A robot's removable deck closes a 704 x 390 mm opening in its 1.2 mm steel top. The rim along each 390 mm edge has to be raised to seat the deck's gasket. Datum: middle of that edge, y outward, mm.
- Gasket seat 15 above the top sheet.
- Joins the long sides' rims at the corners; they have the same height and a seat 24 wide.
- The deck's skirt hangs with its inner face at y = 36.5.
- M6 deck screws at x = ±146, y = 16, removed often. They must line up with the deck after the hull has been welded.
- At the front end, M4 payload screws may reach through at x = ±56, y = 21.5.
- The deck's 1000 N is shared by ten screws, 100 N each.
- Rain and spray. Two per robot, 400 a year.

A channel folded from 1.5 mm DC01 does it: a 15 mm upright welded at the opening's edge, a 32 mm top leg pointing outward as the gasket's seat, and a second 15 mm upright, folded down from the leg's outer edge and stitch welded to the top sheet. That stops 4.5 mm short of the deck's skirt. Between its two bends the seat is flat for 26 mm. The leg's ends are mitred, from 390 to 438 mm, to meet the side rims in a flat corner.

The second upright is there for a payload at one end. A leg that overhung from the first alone would carry a payload spread over the deck: with 100 N acting 13 mm out and spread over 39 mm, the stress in its bend is 6 x 1300 / (39 x 1.5²) = 89 MPa, under the 140 MPa at which DC01 may yield. But a payload standing all at one end puts 500 N on each of the two screws there, and 444 MPa in that bend: an overhanging leg would bend for good. With the second upright, each screw presses midway between two uprights 30.5 mm apart. With the leg held at both and the load spread over 43 mm, the stress is 6 x (500 x 30.5 / 8) / (43 x 1.5²) = 118 MPa. That still needs a test with the payload at one end.

The 9 mm holes for M6 rivet nuts are drilled after welding, through a jig of the deck, because welding moves the rim. Before the nuts are set, cavity wax is sprayed through these holes into the hollow under the leg, where paint hardly reaches. Water drains out between the stitches. Two 6 mm holes clear the payload screws. The rear piece has them too, so one part serves both ends.

CAD program (CadQuery, mm):

```python
"""End coaming."""

import cadquery as cq

SHEET = 1.5
TOP_Z = 455
DECK_X, DECK_L, DECK_W, DECK_H = 13, 782, 452, 19
DECK_T = 2.5
DECK_GAP = 2  # skirt and rails stand clear of the hull, so that the deck seats on its rings alone
DECK_Z = TOP_Z + DECK_GAP + DECK_H
DECK_END_EDGE = 23
DECK_END_SCREW_Y = 146
DECK_SIDE_EDGE = 15  # the screws stand clear of the bend
DECK_MOUNT_X, DECK_MOUNT_PITCH = (-318, -148), (85, 112)  # two payload patterns of six holes
DECK_MOUNT_WIDE = 270
COAMING_NUT, COAMING_EDGE = 16, 7  # from the opening to the nuts, and from the coaming to the deck's edge
RIVET_HOLE = 9
RIVET_HEAD = (13, 1.5)
DECK_RING_T = 2
MOUNT_PASS = 6
GASKET_SQUEEZED = RIVET_HEAD[1] + DECK_RING_T
COAMING_Z = DECK_Z - DECK_T - GASKET_SQUEEZED
OPENING_L, OPENING_W = DECK_L - 2 * (DECK_END_EDGE + COAMING_NUT), DECK_W - 2 * (DECK_SIDE_EDGE + COAMING_NUT)
END_COAMING_W, SIDE_COAMING_W = (edge + COAMING_NUT - COAMING_EDGE for edge in (DECK_END_EDGE, DECK_SIDE_EDGE))
DECK_MOUNTS = [(x - DECK_X + a * DECK_MOUNT_PITCH[0] / 2, b * (DECK_MOUNT_PITCH[1] if a else DECK_MOUNT_WIDE) / 2) for x in DECK_MOUNT_X for a in (-1, 0, 1) for b in (-1, 1)]
END_MOUNTS = [(x, y) for x, y in DECK_MOUNTS if x < -OPENING_L / 2]  # these lie over the front coaming

length = OPENING_W
width = END_COAMING_W
mitre = SIDE_COAMING_W
nuts = (-DECK_END_SCREW_Y, DECK_END_SCREW_Y)
passes = [(y, -x - OPENING_L / 2) for x, y in END_MOUNTS]

half, high = length / 2, COAMING_Z - TOP_Z
bend = 2 * SHEET  # outer radius
near, far = half + mitre * bend / width, half + mitre * (width - bend) / width  # the leg's half lengths at its bends

# bent channel, open below and at its ends
channel = (
    cq.Workplane("XY")
    .box(2 * (half + mitre), width, high, centered=(True, False, False))
    .edges("|X and >Z")
    .fillet(bend)
    .faces("<Z or <X or >X")
    .shell(-SHEET)
)

# mitred ends, with the bends cut square
right = [(half, 0), (half, bend), (near, bend), (far, width - bend), (far, width)]
outline = (
    cq.Workplane("XY")
    .polyline(right + [(-x, y) for x, y in reversed(right)])
    .close()
    .extrude(high)
)
channel = channel.intersect(outline)

# upright under the leg's outer edge, full length below the bend
upright = (
    cq.Workplane("XY", origin=(0, width - SHEET, 0))
    .box(2 * (half + mitre), SHEET, high - bend, centered=(True, False, False))
)
channel = channel.union(upright)

top = cq.Workplane("XY", origin=(0, 0, high))
result = (
    channel.copyWorkplane(top)
    .pushPoints([(x, COAMING_NUT) for x in nuts])
    .hole(RIVET_HOLE)
    .copyWorkplane(top)
    .pushPoints(passes)
    .hole(MOUNT_PASS)
)
```
